This body must lift an underwater vehicle by 6.8 kg net at 200 m (2.0 MPa), sitting on the frame's top face (z = 0; x across, y aft, mm) between side plates at x = ±196, from y = −280 to 290 and below z = 105, where a hook needs room. It must clear a 114 mm tube on x = 0, z = 9, whose end rings measure up to 127 mm across ahead of y = −194 and 122 mm behind y = 176; its clamps, 15 mm wide, at y = −176.5 and 150, 66 mm in radius with feet to x = ±83 and 16 high; 100 mm upright ducts at (±144, ±111), open above; corner blocks 16 × 96 × 25 at the side plates, y = 0; and M3 screw heads, 2.2 mm high with their washers, in fours on 20 mm circles round (±132, −223) and (±132, 231). A camera at y = −210 looks up, plugs fill x = ±70 behind y = 184, and a 174 × 34 × 6 lifting bar lies at z = 81 on 12 mm pillars at x = ±78 with 18 mm washers under them; 150 a year.

Depth decides the material: closed-cell polyurethane foam of 0.29 g/cm³, a grade sold for 300 m. For 6.8 kg it takes 6.8 / (1.025 − 0.29) = 9.3 litres, which nearly fills the room.

The shape has many hollows, so it is cast in a closed two-part mould and painted. Everything opens up or down with at least 1° of draft.

Below, a tunnel of 59 mm radius clears the tube by 2 mm and widens to 64.5 mm at the ends. Pockets take clamps, corner blocks and screw heads. Four bays of 53 mm radius open to the sides and leave 3 mm round the ducts. Bow and stern are cut back for camera and plugs.

The body needs no screws of its own. The lifting bar lies in a slot on top and holds it down against 6.8 × 9.81 = 67 N. Under that slot 13 mm of foam remains over the tunnel. The nose slopes and the edges are rounded.

The model, in CadQuery:

```python
"""Float. Depth-rated closed-cell foam under a gloss skin; z = 0 on the frame's top face.

Heights such as TOP_Z and BAR_Z count from the vehicle's foot, 203 mm lower.
"""

import math
import cadquery as cq

WIDE_WASHER = (6.4, 18, 1.6)
PLATE = 15
HALF_WIDTH = 196
MIDDLE_Z = 188
TOP_Z = 298
MIDDLE_TOP = MIDDLE_Z + PLATE
NOSE_Y, TAIL_Y = -267, 275
RECESS_X, RECESS_Y, LOBE_X = 66, -201, 126
STERN_X, STERN_Y = 76, 170
CLEAT = (16, 96, 25)
DRAFT = 1.5
FLOAT_X, FLOAT_TOP_X, FLOAT_SHOULDER_Z = 194, 153, 235
FLOAT_PROFILE = [(NOSE_Y, MIDDLE_TOP, 0), (TAIL_Y, MIDDLE_TOP, 0), (TAIL_Y - 2, 280, 25), (226, TOP_Z, 40), (-178, TOP_Z, 20), (NOSE_Y + 1.5, 252, 55)]
FLOAT_EDGE_R, FLOAT_NOTCH_R, FLOAT_BLEND = 10, 53, 5
TUNNEL_R, TUNNEL_FLARE = 64.5, 14
TUNNEL_WAIST_R = 59  # between the straps
BAR_SLOT = (178, 38, 5)
BAR_Z = 284
PILLAR_X = 78
PILLAR_D = 12
FOOT_H = 52
FOOT_Z = -17
FOOT_SCREW_R = 10
LEVEL_X, LEVEL_FRONT_Y, LEVEL_REAR_Y, LEVEL_ANGLE = 124, -238, 246, 30
UPRIGHT_Y = 111
UPPER_Z = 212
UPPER_FRONT = -194
LIP = 8
SPACER_L = 18
UPPER_CLAMPS_Y = (UPPER_FRONT - LIP + SPACER_L + PLATE / 2, 150)
CLAMP_X = 83
CLAMP_FOOT = 11
STRAP_R = 66


def slope(degrees):
    return math.tan(math.radians(degrees))


def polar(radius, degrees):
    return radius * math.cos(math.radians(degrees)), radius * math.sin(math.radians(degrees))


def corners(size, x=0, y=0):
    return [(x + sx * size[0] / 2, y + sy * size[1] / 2) for sx in (1, -1) for sy in (1, -1)]


def both_sides(half):
    """A symmetric outline from its +x half."""
    return [*half, *[(-x, *rest) for x, *rest in reversed(half)]]


def outline(points):
    """A sketch through corners (x, y) or (x, y, radius)."""
    flat = [p[:2] for p in points]
    sketch = cq.Sketch().polygon([*flat, flat[0]])
    for x, y, radius in [p for p in points if len(p) > 2 and p[2]]:
        sketch.reset().vertices(cq.NearestToPointSelector((x, y, 0))).fillet(radius)
    return sketch.reset()


def rounded(width, depth, radius):
    """A rectangle with round corners."""
    return outline(both_sides([(width / 2, -depth / 2, radius), (width / 2, depth / 2, radius)]))


def bay(x, y, radius):
    """A round-ended notch about (x, y) that opens toward the nearer side."""
    return cq.Sketch().push([(math.copysign(abs(x) + radius, x), y)]).slot(2 * radius, 2 * radius).reset()


SIDES = (1, -1)
UPRIGHT_X = HALF_WIDTH - FOOT_H


def carve(foam, sketch, z, height, radius):
    """Cut a recess that widens upward from z, and round its rim."""
    foot = sketch.faces().val().outerWire()
    head = foot.offset2D(height * slope(DRAFT), "intersection")[0]
    cutter = cq.Solid.makeLoft([foot.translate(cq.Vector(0, 0, z)), head.translate(cq.Vector(0, 0, z + height))], True)
    known = cq.Compound.makeCompound([*foam.edges().vals(), *cutter.Edges()])

    def on_rim(edge):
        return edge.Center().z > 1 and known.distance(cq.Vertex.makeVertex(*edge.positionAt(0.5).toTuple())) > 0.01

    return foam.cut(cq.Workplane(obj=cutter)).edges().filter(on_rim).fillet(radius)


def float_body():
    """The float's outside, before it is hollowed from below."""
    height = TOP_Z - MIDDLE_TOP
    shoulder = FLOAT_SHOULDER_Z - MIDDLE_TOP
    flank = FLOAT_X - shoulder * slope(DRAFT)
    lean = (flank - FLOAT_TOP_X) / (height - shoulder)
    section = [(FLOAT_X, 0), (flank, shoulder, 20), (FLOAT_TOP_X - lean * 10, height + 10)]
    reach = 40  # how far the recesses' cutters run past the ends
    mouth = LOBE_X + reach * (LOBE_X - RECESS_X) / (RECESS_Y - NOSE_Y)
    across = (
        cq.Workplane("XZ", origin=(0, TAIL_Y + 10, 0))
        .placeSketch(outline(both_sides(section)))
        .extrude(2 * (TAIL_Y + 10))
    )
    foam = (
        cq.Workplane("YZ", origin=(-FLOAT_X - 10, 0, 0))
        .placeSketch(outline([(y, z - MIDDLE_TOP, r) for y, z, r in FLOAT_PROFILE]))
        .extrude(2 * (FLOAT_X + 10))
        .intersect(across)
        .edges()
        .filter(lambda e: abs(e.Center().x) > FLOAT_TOP_X - 1 and e.Center().z > 1
                and (e.Center().z > shoulder + 10 or abs(e.Center().y) > TAIL_Y - reach))
        .fillet(FLOAT_EDGE_R)
    )
    cutters = [outline(both_sides([(mouth, NOSE_Y - reach), (RECESS_X, RECESS_Y, 8)])),
               outline(both_sides([(STERN_X, STERN_Y, 15), (STERN_X, TAIL_Y + reach)])),
               *[bay(x, y, FLOAT_NOTCH_R) for x, y in corners((2 * UPRIGHT_X, 2 * UPRIGHT_Y))]]
    for cutter in cutters:
        foam = carve(foam, cutter, 0, height + 1, FLOAT_BLEND)
    return carve(foam, rounded(*BAR_SLOT), BAR_Z - MIDDLE_TOP, height, 2)


def tunnel(radius, front, rear):
    """The tube's tunnel from y = front to y = rear."""
    axis = UPPER_Z - MIDDLE_TOP
    spring_x, spring_z = polar(radius, 2 * DRAFT)
    foot_x = spring_x + (axis + spring_z) * slope(2 * DRAFT)
    return (
        cq.Workplane("XZ", origin=(0, rear, 0))
        .moveTo(foot_x, 0)
        .lineTo(spring_x, axis + spring_z)
        .threePointArc((0, axis + radius), (-spring_x, axis + spring_z))
        .lineTo(-foot_x, 0)
        .close()
        .extrude(rear - front)
    )


def float_hollows():
    """What the float's underside leaves free."""
    # tunnel for the tube, wider at both ends and flared at its mouth
    flare = [(TUNNEL_R + TUNNEL_FLARE, 0), (TUNNEL_R + 3, 6, 15), (TUNNEL_R - 2, 16)]
    room = (
        tunnel(TUNNEL_WAIST_R, -TAIL_Y, TAIL_Y)
        .union(tunnel(TUNNEL_R, -TAIL_Y, UPPER_CLAMPS_Y[0]))
        .union(tunnel(TUNNEL_R, UPPER_CLAMPS_Y[1], TAIL_Y))
        .union(
            cq.Workplane("XZ", origin=(0, UPPER_CLAMPS_Y[0], 0))
            .placeSketch(outline(both_sides(flare)))
            .extrude(UPPER_CLAMPS_Y[0] - NOSE_Y)
        )
    )
    # pockets for straps, cleats, pillars and screw heads
    for y in UPPER_CLAMPS_Y:
        room = room.union(strap_room().translate((0, y, 0)))
    cleat = (
        cq.Workplane("XY")
        .placeSketch(rounded(2 * CLEAT[0] + 7, CLEAT[1] + 7, 3))
        .extrude(CLEAT[2] + 2, taper=3.5)
    )
    along, across = polar(FOOT_Z, LEVEL_ANGLE)
    for side in SIDES:
        room = room.union(cleat.translate((side * HALF_WIDTH, 0, 0)))
        pillar = cq.Vector(side * PILLAR_X, 0, 0)
        room = room.union(cq.Workplane(obj=cq.Solid.makeCone(
            PILLAR_D / 2 + 2, PILLAR_D / 2 + 0.5, BAR_Z - MIDDLE_TOP, pillar)))
        room = room.union(cq.Workplane(obj=cq.Solid.makeCone(
            WIDE_WASHER[1] / 2 + 2, WIDE_WASHER[1] / 2 + 1.5, 2 * WIDE_WASHER[2], pillar)))
        for y in (LEVEL_FRONT_Y, LEVEL_REAR_Y):
            screw = cq.Vector(side * (LEVEL_X - across), y + math.copysign(1, y) * along, 0)
            room = room.union(cq.Workplane(obj=cq.Solid.makeCone(FOOT_SCREW_R + 7, FOOT_SCREW_R + 6, 4, screw)))
    return room


def strap_room():
    """What the float leaves free round an upper strap and its bolts."""
    feet = (
        cq.Workplane("XZ", origin=(0, PLATE, 0))
        .placeSketch(outline(both_sides([(CLAMP_X + 2.5, 0), (CLAMP_X + 1, CLAMP_FOOT + 9)])))
        .extrude(2 * PLATE)
    )
    strap = (
        cq.Workplane("XZ", origin=(0, PLATE, 0))
        .center(0, UPPER_Z - MIDDLE_TOP)
        .circle(STRAP_R + 2)
        .extrude(2 * PLATE)
        .union(feet)
    )
    return (
        cq.Workplane("XY")
        .rect(2 * CLAMP_X + 20, PLATE + 7)
        .extrude(TOP_Z - MIDDLE_TOP, taper=DRAFT)
        .intersect(strap)
    )


result = float_body().cut(float_hollows())
```
